A service robot's head turns 30° either way, driven by a servo beside the neck; we need the wheel on the neck's hollow shaft, 2,000 a year. It sits on a 23.96 mm collar under a 36 mm shoulder that has two M3 threads on a 30 mm circle, and meshes with a 40-tooth pinion of module 1, 20° pressure angle and 8 mm width, whose teeth are thinned by 0.12 mm. The shafts are 42 mm apart, within 0.25 mm, and can't be adjusted. The servo can stall with 2.2 N m at the neck, indoors, with no oil supply.

Module 1 and a distance of 42 mm leave 84 teeth for the pair, so this wheel has 44. At stall the teeth see 2.2 N m / 22 mm = 100 N. Over 8 mm of width that is a root stress of roughly 30 MPa, little for C45 steel.

The fixed distance is the real problem. If the shafts come 0.25 mm closer, a mesh without play would bind. I thin these teeth by 0.12 mm as well, which lets the pair close by 0.24 / (2 tan 20°) = 0.33 mm before both flanks touch. The head gets a little play for it.

Standard roots would give the tips less room than the flanks. At a root diameter of 41.5 mm this wheel would clear the pinion's tips by 42 - 20.75 - 21 = 0.25 mm, so with the shafts 0.25 mm closer they would touch. I therefore cut the roots 0.16 mm deeper, to 41.17 mm. A standard hob cuts just that when it is fed in to thin the teeth by 0.12 mm, and 0.16 mm then stays free at the closest distance. This wheel's tips need the same room in the pinion, so I ask its designer for the same 0.16 mm of extra depth, a root diameter of 37.17 mm; without it they touch there at the closest distance.

A 24 mm reamed bore centres the wheel on the collar, and two M3 screws carry the torque up into the shoulder, so there is no keyway to cut. Their 3.4 mm holes lie between bore and tooth roots with 3.9 mm of steel outside them. The blank is laser cut, reamed and drilled, then hobbed on its own bore, so that teeth and bore run true.

The part in FreeCAD (millimetres):

```python
"""Neck gear."""

import math
import FreeCAD as App
import Part
from FreeCAD import Vector

SIDES = (-1, 1)
UP = Vector(0, 0, 1)
CLEARANCE = {2.9: 3.4, 3: 3.4, 3.5: 4, 4: 4.5, 5: 5.5, 6: 6.6}
NECK_COLLAR_D = 24
GEAR_MODULE = 1
GEAR_TEETH = 44
GEAR_W = 8
GEAR_PCD = 30
GEAR_BACKLASH = 0.12


def closed(flanks):
    """The arcs through the flanks' points and the straight lines that lead from each to the next."""
    edges = []
    for a, b in zip(flanks, [*flanks[1:], flanks[0]]):
        edges.append(Part.Arc(*a).toShape())
        edges.append(Part.LineSegment(a[-1], b[0]).toShape())
    return Part.Wire(edges)


teeth = GEAR_TEETH
bore = NECK_COLLAR_D
pitch_circle = GEAR_PCD

pitch = GEAR_MODULE * teeth / 2
deeper = GEAR_BACKLASH / (2 * math.tan(math.radians(20)))  # how far the hob is fed in to thin the teeth
base, tip, root = pitch * math.cos(math.radians(20)), pitch + GEAR_MODULE, pitch - 1.25 * GEAR_MODULE - deeper


def involute(r):
    a = math.acos(min(base / r, 1))
    return math.tan(a) - a


def half(r):
    return (math.pi * GEAR_MODULE / 2 - GEAR_BACKLASH) / (2 * pitch) + involute(pitch) - involute(r)


def flank(k, s):
    points = []
    for r in (root, pitch, tip)[::-s]:
        angle = 2 * math.pi * k / teeth + s * half(r)
        points.append(Vector(r * math.cos(angle), r * math.sin(angle), 0))
    return points


profile = Part.Face(closed([flank(k, s) for k in range(teeth) for s in SIDES]))
gear = profile.extrude(UP * GEAR_W)
gear = gear.cut(Part.makeCylinder(bore / 2, GEAR_W))
for s in SIDES:
    gear = gear.cut(Part.makeCylinder(CLEARANCE[3] / 2, GEAR_W, Vector(0, s * pitch_circle / 2, 0)))

result = gear
Part.show(result)
```
